Plastic strap, up to 16 mm wide, shoots on edge along a grooved chute at 2.2 m/s. This gate shuts the groove's open side on the last stretch, and lets the strap out sideways when it is pulled tight.

Datum: the chute's downstream end, at the groove's mouth, on the chute's underside. The strap arrives from negative x.

- Groove from 4.8 to 23.8 mm above the underside, straight back to x = -289.
- The gate before ends at x = -281; a moving head passes at x = +3.
- Two 40 mm spring hinges at x = -62 and -194, 0.12 N m each, opening 30 degrees. Their axis is 36 behind the mouth and 4 below the underside; the moving leaf's outer face is 8 below.
- Hinge screws, M4, 12 each side of a hinge's middle and 22 behind the mouth, driven from below with the gate on.
- Cement dust, damp. 40 a year.

An angle of thin sheet does it: a base under the hinge leaves, and a lip that stands against the groove's mouth. The lip ends 25.3 above the underside, 1.5 over the groove. Opened 30 degrees, its top drops to 3.4, below the groove's lower wall at 4.8, so the strap slides out over it.

Two hinges push it shut with 0.24 N m. Its own 80 g hang about 30 in front of their axis and take 0.02 of that. The strap's middle lies 18.3 above the axis, so about 12 N opens it.

I use 304 stainless, 0.61 thick. It is light enough to snap back, and it needs no paint where strap rubs. It is laser-cut, with the end tab flared before the lip is folded.

The gate is 261 long. At the upstream end the tab reaches 16 further and leans out 20 degrees. It bridges most of the 20 gap to the gate before and steers a stray tip back in. Four 9 mm holes in the base let a driver reach the hinge screws.

The model, in CadQuery:

```python
"""Entry gate. Its x = 0 lies 303 downstream of the brief's datum; y and z start at the datum, and y points out of the groove."""

import math
import cadquery as cq

OPENING = 1500
CHUTE = (31.75, 28.575)
CHUTE_SCREW = OPENING / 2 + 22
NOSE_Y = 300
NOSE_GAP = 3
GATE_T = 0.61
GATE_R = 1
GATE_BACK = 29
GATE_TOP = 11
GATE_TAB = 16
GATE_FLARE = 20
GATE_END = 564
SHORT_HINGES = (365, 497)
HINGE_H = 8
HINGE_HOLES = (-12, 12)
DRIVER_HOLE = 9
HINGE_SCREW_Y = OPENING / 2 - CHUTE_SCREW


def hinge_screws(hinges):
    """From the groove's mouth, along the chute and inward."""
    return [(s + x, HINGE_SCREW_Y) for s in hinges for x in HINGE_HOLES]


start = -GATE_END
end = -NOSE_Y - NOSE_GAP
hinges = [-s for s in SHORT_HINGES]
seat = CHUTE[1] / 2

top, flare = seat + GATE_TOP, math.radians(GATE_FLARE)
outer_r = GATE_R + GATE_T

# The folded sheet along the chute
gate = (
    cq.Workplane("YZ", origin=(start, 0, 0))
    .moveTo(-GATE_BACK, -HINGE_H - GATE_T)
    .lineTo(-GATE_R, -HINGE_H - GATE_T)
    .tangentArcPoint((outer_r, outer_r))
    .lineTo(GATE_T, top)
    .lineTo(0, top)
    .lineTo(0, -HINGE_H + GATE_R)
    .tangentArcPoint((-GATE_R, -GATE_R))
    .lineTo(-GATE_BACK, -HINGE_H)
    .close()
    .extrude(end - start)
)

# The flared tab at its upstream end
setback = (GATE_R + GATE_T / 2) * math.tan(flare / 2)
bend = start - 1 + setback
leg = GATE_TAB - setback
tab = (
    cq.Workplane("XY", origin=(0, 0, -HINGE_H / 2))
    .moveTo(start, 0)
    .lineTo(bend, 0)
    .tangentArcPoint((-outer_r * math.sin(flare), outer_r * (1 - math.cos(flare))))
    .polarLine(leg, 180 - GATE_FLARE)
    .polarLine(GATE_T, 90 - GATE_FLARE)
    .polarLine(leg, -GATE_FLARE)
    .tangentArcPoint((bend, GATE_T), relative=False)
    .lineTo(start, GATE_T)
    .close()
    .extrude(top + HINGE_H / 2)
)

# Driver holes over the hinge screws
holes = (
    cq.Workplane("XY")
    .pushPoints(hinge_screws(hinges))
    .circle(DRIVER_HOLE / 2)
    .extrude(2 * HINGE_H, both=True)
)

result = gate.union(tab).cut(holes)
```
